- Two a year, alike, under one robot: one holds the battery, the other the controller.
- Datum: cradle centre in plan (x along the robot, y across); heights from the floor.
- Hangs from two 25.4 mm tubes at x ±75, undersides 184.6 mm high, by M5 bolts at y ±116.
- Battery: 167 along x, 181 across, 76 high, 5.9 kg. It slides in along x under a wall whose lower edge is 113 mm high, and a strap round the cradle holds it.
- Controller: 170 x 88 mm, 1.1 kg, M4 screws at (±60, ±51).
- A battery connector bolts to the +y side at x -75, with M3 bolts at heights 125.5 and 144.5.
- Keep at least 25 mm above the floor.
- Knocks of 10 g in any direction; weight matters.

The wall at 113 mm and the 76 mm battery leave 37 mm for floor clearance and the cradle's bottom. A 4 mm floor with its underside at 30 mm, and bends that lift the battery 0.2 mm, put its top at 110.2, so it passes with 2.8 mm to spare.

One folded 5052 sheet does the whole job. In the H32 temper and 4 mm thick, this alloy needs an inside radius of 1.5 times its thickness, 6 mm; a 4 mm bend would be 2 mm too tight and might crack. So all bends are 6 mm inside. They leave 178 mm of the floor's width flat, and the 181 mm battery rests with its lower edges 0.2 mm up the bends. The sides stand 190 mm apart inside, and both ends stay open for the battery. Each side is a low lip with two 25.4 mm wide legs. Their tops fold outward into ears under the tubes.

At 10 g the battery pushes with 590 N, or 148 N per leg. A sideways knock bends the 25.4 x 4 mm legs over 77 mm, to at most 170 MPa against a yield near 190.

A 104 x 160 mm floor window and a slot in each lip save weight. Controller and connector holes are cut in both pieces, so either cradle fits either place.

The model, in CadQuery:

```python
"""Cradle. z = 0 is its underside, 30 mm above the floor."""

import cadquery as cq

CLEAR = {3: 3.4, 4: 4.5, 5: 5.5, 6: 6.6}
WEB = 10
WINDOW_R = 4
TUBE = 25.4
TUBE_BOLT_Y = 116
TRAY_Z = 210
TRAY_TUBE_XS = (250, 400)
CRADLE_Z, CRADLE_T, CRADLE_HALF, CRADLE_LIP, CRADLE_WINDOW = 30, 4, 95, 40, (104, 160)
PLUG_Z = 135
PLUG_POLES = 9.5
CONTROLLER_SCREWS = [(-60, -51), (60, -51), (-60, 51), (60, 51)]

t, r, length = CRADLE_T, 1.5 * CRADLE_T, TRAY_TUBE_XS[1] - TRAY_TUBE_XS[0] + TUBE  # r: 5052-H32 may crack in a tighter bend
half = CRADLE_HALF - r
top = TRAY_Z - TUBE - CRADLE_Z  # upper face of the ears
bend = t + r  # outer radius of a bend
wall = CRADLE_HALF + t  # outer face of the side
ear_y = wall + r
ear_end = TUBE_BOLT_Y + 11
tube_x = (length - TUBE) / 2


def cradle_side():
    """Half of the floor with the side and the two ears at +y."""
    body = (
        cq.Workplane("YZ")
        .moveTo(0, 0)
        .lineTo(half, 0)
        .tangentArcPoint((wall, bend), relative=False)
        .lineTo(wall, top - bend)
        .tangentArcPoint((ear_y, top - t), relative=False)
        .lineTo(ear_end, top - t)
        .lineTo(ear_end, top)
        .lineTo(ear_y, top)
        .tangentArcPoint((CRADLE_HALF, top - bend), relative=False)
        .lineTo(CRADLE_HALF, bend)
        .tangentArcPoint((half, t), relative=False)
        .lineTo(0, t)
        .close()
        .extrude(length / 2, both=True)
    )
    # the gap between the two uprights
    lip = bend + CRADLE_LIP
    x0, x1 = length / 2 - 2 * TUBE, length / 2 - TUBE
    gap = (
        cq.Workplane("XZ")
        .polyline([(-x0, lip), (x0, lip), (x1, lip + TUBE), (x1, top + 10), (-x1, top + 10), (-x1, lip + TUBE)])
        .close()
        .extrude(-(ear_end + 10))
    )
    window = (
        cq.Workplane("XZ")
        .center(0, bend + CRADLE_LIP / 2)
        .rect(length - 3 * TUBE, CRADLE_LIP - 2 * WEB)
        .extrude(-(ear_end + 10))
        .edges("|Y")
        .fillet(WINDOW_R)
    )
    plug_holes = (
        cq.Workplane("XZ")
        .pushPoints([(-tube_x, PLUG_Z + dz - CRADLE_Z) for dz in (-PLUG_POLES, PLUG_POLES)])
        .circle(4.2 / 2)
        .extrude(-(ear_end + 10))
    )
    tube_holes = (
        cq.Workplane("XY")
        .pushPoints([(-tube_x, TUBE_BOLT_Y), (tube_x, TUBE_BOLT_Y)])
        .circle(CLEAR[5] / 2)
        .extrude(top + 10)
    )
    return body.cut(gap).cut(window).cut(plug_holes).cut(tube_holes)


side = cradle_side()
screw_holes = cq.Workplane("XY").pushPoints(CONTROLLER_SCREWS).circle(CLEAR[4] / 2).extrude(t)
floor_window = cq.Workplane("XY").rect(*CRADLE_WINDOW).extrude(t).edges("|Z").fillet(10)

cradle = (
    side.union(side.rotate((0, 0, 0), (0, 0, 1), 180))
    .cut(screw_holes)
    .cut(floor_window)
)

result = cradle
```
